Design the piece that passes the force of six sprung screws to a liquid cooler's body. Origin at the centre of its underside, Z up, mm.

It lies on a flange 72 (X) x 84 (Y). A raised deck, 54 x 65 with R4 corners, comes up through it. A cover sits on top and is drawn down by M3 screws passing at (±17, ±37.8).

The sprung screws have 5 mm shanks at (±41.25, 0) and (±24.5, ±50.5). Each presses down with up to 105 N through a washer 9 across; undone, a clip 9 across pulls up from below with 11 N. A spring loses 19 N for every millimetre the piece gives, and we can spare 5 N.

Stay within 105 x 130. It is dry, indoors and in view. 1,000 a year, with no press tools.

A flat plate does this, so it is laser cut from mild steel, chamfered on its upper outer edge, tumbled and painted black.

The end screws sit 8.5 mm beyond the flange. Two of them give 2 x 105 x 8.5 = 1,785 N mm, which the strips beside the window carry. Each is 10.7 wide; at 3 mm thick the stress is 56 MPa. Taken alone, the strips bow over the flange's length, so the end screws sink about 0.06 mm and a spring there loses about 1 N. At 2 mm it would lose about 4 N, most of what can be spared.

The window clears the deck by 0.3 all round. The outline is 76 x 115.5, with an ear at each side for the middle screws, 94.5 over both. Holes of 5.5 let the shanks slide, and the clips can't pass them. Four 3.4 holes take the cover's screws.

The model, in FreeCAD:

```python
"""Bracket."""

import FreeCAD as App
import Part
from FreeCAD import Vector

EDGE = 0.3  # chamfer on handled edges
SCREW_CLEAR = 3.4
CORNERS = [(-1, -1), (-1, 1), (1, 1), (1, -1)]
COVER_SCREW_X, COVER_SCREW_Y = 17, 37.8
COVER_SCREWS = [(COVER_SCREW_X * i, COVER_SCREW_Y * j) for i, j in CORNERS]
BRACKET_W, BRACKET_L, BRACKET_CUT, BRACKET_R = 76, 115.5, 3, 2
BRACKET_T, BRACKET_PLAY = 3, 0.3
EAR_SPAN, EAR_TIP = 94.5, 18
MOUNT_X, MOUNT_Y, MOUNT_EAR = 24.5, 50.5, 41.25
MOUNT_HOLE = 5.5
MOUNTS = [(-MOUNT_EAR, 0), (MOUNT_EAR, 0), (-MOUNT_X, MOUNT_Y),  # in the order of tightening
          (MOUNT_X, -MOUNT_Y), (MOUNT_X, MOUNT_Y), (-MOUNT_X, -MOUNT_Y)]
DECK_W = 54
DECK_L = 65
DECK_R = 4


def quartered(corners, radius):
    """A plate with rounded corners, from those of its first quadrant, anticlockwise."""
    half = corners + [(-x, y) for x, y in reversed(corners)]
    points = half + [(-x, -y) for x, y in half]
    outline = Part.makePolygon([Vector(x, y, 0) for x, y in points + points[:1]])
    plate = Part.Face(outline).extrude(Vector(0, 0, BRACKET_T))
    upright = [e for e in plate.Edges if e.BoundBox.ZLength > BRACKET_T / 2]
    return plate.makeFillet(radius, upright)


window = quartered([(DECK_W / 2 + BRACKET_PLAY, DECK_L / 2 + BRACKET_PLAY)], DECK_R + BRACKET_PLAY)
bracket = quartered([(EAR_SPAN / 2, EAR_TIP / 2), (BRACKET_W / 2, (EAR_TIP + EAR_SPAN - BRACKET_W) / 2),
                     (BRACKET_W / 2, BRACKET_L / 2 - BRACKET_CUT), (BRACKET_W / 2 - BRACKET_CUT, BRACKET_L / 2)], BRACKET_R)

top_edges = [e for e in bracket.Edges if e.BoundBox.ZMin > BRACKET_T / 2]
bracket = bracket.makeChamfer(EDGE, top_edges)

holes = [Part.makeCylinder(MOUNT_HOLE / 2, BRACKET_T, Vector(x, y, 0)) for x, y in MOUNTS]
holes += [Part.makeCylinder(SCREW_CLEAR / 2, BRACKET_T, Vector(x, y, 0)) for x, y in COVER_SCREWS]
bracket = bracket.cut([window] + holes)

result = bracket
Part.show(result)
```
